On a side channel blower, the inlet silencer must lie beside the motor, but the inlet port is too close to the shaft for that. This part joins the two. The datum is the centre of the blower's inlet face.

- The inlet face has a 50 mm port and two M8 threads, 12.5 mm deep and 82 mm apart on the line of the offset.
- The silencer axis is parallel to the port axis, offset 92 mm. Its joint face lies 139 mm from the datum.
- The silencer's open end is 100 × 76 mm outside and 94 × 70 mm inside, turned 18° from the offset line. Two M6 tie screws, 82 mm apart on that line, pull 8 kN each.
- Both joints have 0.5 mm gaskets.
- The shaft is parallel, 150 mm from the port axis and 186 mm from the silencer's. Motor fins reach 112 mm from the shaft beside the port and 123 mm beside the silencer.
- The flat top of the blower's base passes 35.8 mm below the port axis. The offset line rises from it at 18°.
- Vacuum reaches 50 kPa, and the blower's housing 110 °C.
- Quantity: 3,000 a year.

Two parallel axes 92 mm apart call for an S-shaped duct. Two quarter bends of 46 mm radius make exactly that offset, and the bore stays at 50 mm throughout.

No straight core can be drawn out of an S, so the duct needs a sand core. That suits gravity die casting in A356. The die parts on the plane of the bend, and both flanges are drafted away from it. The duct wall is 6 mm.

A 34 mm straight run comes before the first bend. Under the bend this leaves about 39 mm above the 9 mm flange, so an M8 × 20 bolt, 25 mm long with its head, can be put in. The inlet flange reaches 34 mm from the port axis and clears the base by 1.8 mm.

The silencer flange backs the whole rim of the casing, because the tie screws press all of it with 16 kN. Bosses behind the flange give each screw a thread 16 mm deep. A 4 mm high pilot, 0.2 mm clear all round, centres the casing and sets its 18° turn. Faces, pilot and holes are machined.

The model, in build123d:

```python
"""Neck. Its inlet joint face is at z = 0, a gasket's 0.5 mm from the datum; z runs toward the silencer and x along the offset."""

from collections import namedtuple
from math import acos, cos, radians, sin, sqrt, tan
from build123d import *

WALL = 4
DRAFT = 1.5
PITCH = {5: 0.8, 6: 1, 8: 1.25, 10: 1.5, 20: 1.5}
CLEAR = {5: 5.5, 6: 6.6, 8: 9}
GASKET_SET = 1.2
AXIS_H, STAGE2_Y, BACK = 200, 56, 51
STAGE1_Y = STAGE2_Y + 2 * BACK
IMPELLER_HALF = 25
GAP = 0.4
CHANNEL_R = 150
LAND = IMPELLER_HALF + GAP
SPIGOT_L = 3
JOINT, FLANGE_BACK = LAND + SPIGOT_L, 21
BOLTS, BOLT_R, LUG_TOP, REAR_BOSS = 7, 189, 36, 17
STEP = 360 / BOLTS
STRIPPER1, STRIPPER2 = 270, 270 - STEP
PORT_R = 25
PAD_ANGLE, PAD_R, PAD_TOP, PAD_THREAD = STRIPPER2 - 180, 120, 56, 16
CAP_SEAT = 45
CAP_T = 6
CAP_SCREW_R = 41
RING_R = 213
RING_FACE = 25
COWL_W = 99
COWL_LEAVES = (156, 229)
COWL_SCREW_S = 26
COWL_SCREW_Z = 13
COWL_SEAT_T = 8
COWL_Z = 2 * BACK + RING_FACE - COWL_W
SECTION = [(50, 23, 6), (29, 37, 6), (-29, 37, 6), (-50, 23, 6), (-50, -23, 6), (0, -41, 30), (50, -23, 6)]
CASING_L, CASING_WALL, CASING_END, TIE_R, TIE_ANGLE = 182, 3, 5, 41, 18
PILOT_H = 4
PILOT_PLAY = 0.2
OUTLET_X, OUTLET_DROP, OUTLET_Z, OUTLET_T, ADAPTER_T = -210, 36, -8, 7, 14
FLANGE_T = 6
FLANGE_R = 35
FLANGE_EAR = 11
INLET_Z, NECK_R, NECK_BEND, NECK_LEAD, NECK_L, NECK_FLANGE = -64, 31, 46, 34, 138, 9
ADAPTER_TOP, NECK_TOP = ADAPTER_T + PILOT_H, NECK_L + PILOT_H
FRAME_Y = 206
FRAME_L = 215
FIN_R = 123
DECK = 108
MOTOR_TIE_R = 109
SHIELD_Y, MOTOR_SEAT = FRAME_Y + FRAME_L, STAGE1_Y - FRAME_Y
SHIELD_EAR = 8
HOOD_R = 128
HOOD_T = 1
HOOD_SCREW_Y = 428
BOX_Y = 299
BOX_W = 114
BOX_H = 50
LID_SCREW = 49
GLAND_Y = 25
GLAND_Z = 32
GLAND_X = BOX_W / 2 - 1
BOARD_Y = 10
BOARD_Z = 10
STUD_PITCH = 22
EARTH = (-38, -36, 16)
BOX_FEET = [(x, y) for x in (-24, 24) for y in (-28, 44)]
BASE_H = 29
FOOT_X = 100
FOOT_YS = (192, 214)
SOLE_T = 6.5
PROP_Y = 325
SOLE = AXIS_H - BASE_H
FEET = [(i * FOOT_X, y) for i in (-1, 1) for y in FOOT_YS]


def polar(r, angle, z=0):
    return Vector(r * cos(radians(angle)), r * sin(radians(angle)), z)


def circle_of(r, start, count, z):
    return [polar(r, start + k * 360 / count, z) for k in range(count)]


INLET = polar(CHANNEL_R, STRIPPER1 + STEP / 2)
NECK_SEAT = Pos(2 * NECK_BEND, 0, NECK_L) * Rot(Z=180 + TIE_ANGLE)
COWL_SEATS = [Rot(Z=a) * Pos(RING_R, way * COWL_SCREW_S) for a, way in zip(COWL_LEAVES, (1, -1))]
Holes = namedtuple("Holes", "name at out d depth kind")
UP = (0, 0, 1)
DOWN = (0, 0, -1)
HOLES = {
    "front cover": [Holes("rim screws", circle_of(BOLT_R, STRIPPER1, BOLTS, LUG_TOP), UP, CLEAR[6], LUG_TOP - JOINT, "drill"),
                    Holes("cap screws", circle_of(CAP_SCREW_R, PAD_ANGLE, 4, CAP_SEAT), UP, 6, 12, "blind"),
                    Holes("mounting pads", circle_of(PAD_R, PAD_ANGLE, 3, PAD_TOP), UP, 10, PAD_THREAD, "blind")],
    "middle housing": [Holes("rim screws", circle_of(BOLT_R, STRIPPER1, BOLTS, JOINT), UP, CLEAR[6], JOINT - FLANGE_BACK, "drill"),
                       Holes("adapter screws", [(OUTLET_X, p.X - OUTLET_DROP, OUTLET_Z - p.Y) for p in circle_of(TIE_R, -TIE_ANGLE, 2, 0)], (-1, 0, 0), CLEAR[6], OUTLET_T, "drill"),
                       *[Holes("cowl screw", [seat.position + (0, 0, RING_FACE - COWL_SCREW_Z)], polar(1, a), 5, COWL_SEAT_T, "tap") for seat, a in zip(COWL_SEATS, COWL_LEAVES)]],
    "middle cover": [Holes("rim screws", circle_of(BOLT_R, STRIPPER1, BOLTS, BACK), UP, CLEAR[6], BACK - JOINT, "drill"),
                     *[Holes("cowl screw", [seat.position + (0, 0, COWL_Z + COWL_SCREW_Z)], polar(1, a), 5, COWL_SEAT_T, "tap") for seat, a in zip(COWL_SEATS, COWL_LEAVES)]],
    "rear housing": [Holes("rim screws", circle_of(BOLT_R, STRIPPER1, BOLTS, JOINT), UP, 6, JOINT - REAR_BOSS, "tap"),
                     Holes("motor rods", circle_of(MOTOR_TIE_R, 45, 4, MOTOR_SEAT), DOWN, 8, 17, "blind"),
                     Holes("neck screws", [INLET + p for p in circle_of(TIE_R, TIE_ANGLE, 2, INLET_Z)], DOWN, 8, 12.5, "blind"),
                     Holes("foot screws", [(x, -SOLE, STAGE1_Y - y) for x, y in FEET], (0, -1, 0), CLEAR[8], SOLE_T, "drill")],
    "bearing cap": [Holes("cap screws", circle_of(CAP_SCREW_R, PAD_ANGLE, 4, CAP_T), UP, CLEAR[6], CAP_T, "drill")],
    "motor frame": [Holes("eye bolt", [(0, -DECK, 16)], (0, -1, 0), 8, 15, "tap"),
                    Holes("box screws", [(x, -DECK, BOX_Y - FRAME_Y + y) for x, y in BOX_FEET], (0, -1, 0), 5, 11.5, "blind"),
                    Holes("earth screw", [(-24, -DECK, 170)], (0, -1, 0), 5, 10, "blind"),
                    Holes("prop screw", [(0, FIN_R, PROP_Y - FRAME_Y)], (0, 1, 0), 8, 16, "blind")],
    "end shield": [Holes("motor rods", circle_of(MOTOR_TIE_R, 45, 4, SHIELD_EAR), UP, CLEAR[8], SHIELD_EAR, "drill"),
                   *[Holes("fan cover screw", [polar(HOOD_R - HOOD_T, a, HOOD_SCREW_Y - SHIELD_Y)], polar(1, a), 5, 11, "blind") for a in range(0, 360, 90)]],
    "terminal box": [Holes("lid screws", circle_of(LID_SCREW * sqrt(2), 45, 4, BOX_H), UP, 5, 13, "blind"),
                     Holes("box screws", [(x, y, WALL) for x, y in BOX_FEET], UP, CLEAR[5], WALL + GASKET_SET, "drill"),
                     Holes("board screws", [(0, BOARD_Y + y * STUD_PITCH / 2, BOARD_Z) for y in (-1, 1)], UP, 5, BOARD_Z, "tap"),
                     Holes("earth screw", [EARTH], UP, 5, 10, "blind")],
    "adapter": [Holes("adapter screws", circle_of(TIE_R, -TIE_ANGLE, 2, ADAPTER_TOP), UP, CLEAR[6], ADAPTER_TOP, "drill"),
                Holes("counterbores", circle_of(TIE_R, -TIE_ANGLE, 2, ADAPTER_TOP), UP, 11, 10, "flat"),
                Holes("tie screws", circle_of(TIE_R, TIE_ANGLE, 2, ADAPTER_TOP), UP, 6, ADAPTER_TOP, "tap")],
    "neck": [Holes("neck screws", circle_of(TIE_R, 0, 2, 0), DOWN, CLEAR[8], NECK_FLANGE, "drill"),
             Holes("tie screws", [(2 * NECK_BEND + x, 0, NECK_TOP) for x in (TIE_R, -TIE_R)], UP, 6, 16, "blind")],
    "outlet casing": [Holes("tie screws", circle_of(TIE_R, TIE_ANGLE, 2, CASING_L), UP, CLEAR[6], CASING_END, "drill")],
    "inlet casing": [Holes("tie screws", circle_of(TIE_R, -TIE_ANGLE, 2, CASING_L), UP, CLEAR[6], CASING_END, "drill")],
    "port flange": [Holes("tie screws", circle_of(TIE_R, 0, 2, 0), DOWN, CLEAR[6], FLANGE_T, "drill")],
    "shaft": [Holes("end screw", [(0, 0, 0)], DOWN, 10, 23, "blind")],
}
ENTRIES = [(GLAND_X, y, GLAND_Z) for y in (GLAND_Y, -GLAND_Y)]
HOLES["terminal box"] += [Holes("gland seats", [(x + 1, y, z) for x, y, z in ENTRIES], (1, 0, 0), 28, 1, "flat"), Holes("cable entries", ENTRIES, (1, 0, 0), 20, 9, "tap")]


def outline(points):
    """A face through (x, y) corners; a third number rounds that corner."""
    with BuildSketch() as s:
        Polygon(*[p[:2] for p in points], align=None)
        for p in points:
            if len(p) > 2:
                fillet(s.vertices().sort_by_distance((*p[:2], 0))[0], p[2])
    return s.sketch


def turned(points):
    with BuildPart() as p:
        with BuildSketch(Plane.XZ):
            add(outline(points))
        revolve(axis=Axis.Z)
    return p.part


def peg(r, root, tip, angle=DRAFT):
    """A round boss or core pin that has the radius r at its tip."""
    return turned([(0, root), (r + abs(tip - root) * tan(radians(angle)), root), (r, tip), (0, tip)])


def holes(sets):
    """The room that drills and taps leave."""
    tools = []
    for h in sets:
        points = [(0, 0.3), (h.d / 2, 0.3), (h.d / 2, -h.depth), (0, -h.depth - 0.3 * h.d * (h.kind == "point"))]
        if h.kind == "blind":
            core, floor = round(h.d - PITCH[h.d], 1) / 2, h.depth + 2 * PITCH[h.d]
            points[3:] = [(core, -h.depth), (core, -floor), (0, -floor - core * tan(radians(20)))]
        tools += [Plane(at, z_dir=h.out) * turned(points) for at in h.at]
    return tools


def port_face(r, ear=FLANGE_EAR):
    """The corners of a two-bolt flange."""
    lean = acos((r - ear) / TIE_R)
    return [(r / cos(lean), 0, ear), (0, r / sin(lean), r), (-r / cos(lean), 0, ear), (0, -r / sin(lean), r)]


def casing_mouth(play=0):
    """The corners of a casing's inside at its open end, or of what goes in with this play."""
    corners, inset, points = [], CASING_WALL + play, [Vector(p[:2]) for p in SECTION]
    for before, at, after, (_, _, r) in zip(points[-1:] + points, points, points[1:] + points, SECTION):
        a, b = (Vector(UP).cross(side).normalized() for side in (at - before, after - at))
        corner = at + (a + b) * inset / (1 + a.dot(b))
        corners.append((corner.X, corner.Y, r + 1.5 - inset))
    return corners


def pilot():
    with BuildPart() as p:
        extrude(outline(casing_mouth(PILOT_PLAY)), PILOT_H)
    return p.part


def neck_run(r, past):
    """The neck's S-bend in the plane y = 0, running so far past the inlet joint face and the pilot's top."""
    with BuildPart() as p:
        with BuildLine(Plane.XZ):
            lead = Line((0, -past), (0, NECK_LEAD))
            first = JernArc(lead @ 1, (0, 1), NECK_BEND, -90)
            second = RadiusArc((NECK_BEND, NECK_LEAD + NECK_BEND), (2 * NECK_BEND, NECK_LEAD + 2 * NECK_BEND), -NECK_BEND)
            Line(second @ 1, (2 * NECK_BEND, NECK_TOP + past))
        with BuildSketch(Plane.XY.offset(-past)):
            Circle(r)
        sweep()
    return p.part


def neck_casting():
    crest = polar(55, -TIE_ANGLE)  # the plate backs the casing's whole rim, and is widest on the parting
    plate = [(crest.X, crest.Y), *SECTION[:4], (-crest.X, -crest.Y), SECTION[4], (-41, -32, 6), (0, -41, 30), (41, -32, 6), SECTION[6]]
    with BuildPart() as p:
        add(neck_run(NECK_R, -6))
        for face, x, low, high in ((outline(port_face(FLANGE_R - 1)), 0, -2, NECK_FLANGE), (Rot(Z=180 + TIE_ANGLE) * outline(plate), 2 * NECK_BEND, NECK_L - NECK_FLANGE, NECK_TOP + 2)):
            with BuildPart():  # a flange, drafted both ways from the parting
                extrude(Pos(x, 0, (low + high) / 2) * face, 10, both=True)
                with BuildSketch(Plane.XZ), Locations((x, (low + high) / 2)):
                    Rectangle(120, high - low)
                extrude(amount=50, both=True, taper=DRAFT, mode=Mode.INTERSECT)
        with Locations((2 * NECK_BEND, 0, NECK_L - 2)), PolarLocations(TIE_R, 2):
            add(turned([(0, 0), (8, 0), (7.5, -19, 6.5), (0, -19)]))
            with Locations((-8, 0, -8)):
                Cylinder(4, 14, rotation=(0, 90, 0))
        add(neck_run(PORT_R, 5), mode=Mode.SUBTRACT)
    return p.part


with BuildPart() as p:
    add(neck_casting())
    add(peg(200, 0, NECK_L, 0) + NECK_SEAT * pilot(), mode=Mode.INTERSECT)
    add(holes(HOLES["neck"]), mode=Mode.SUBTRACT)

result = p.part
```
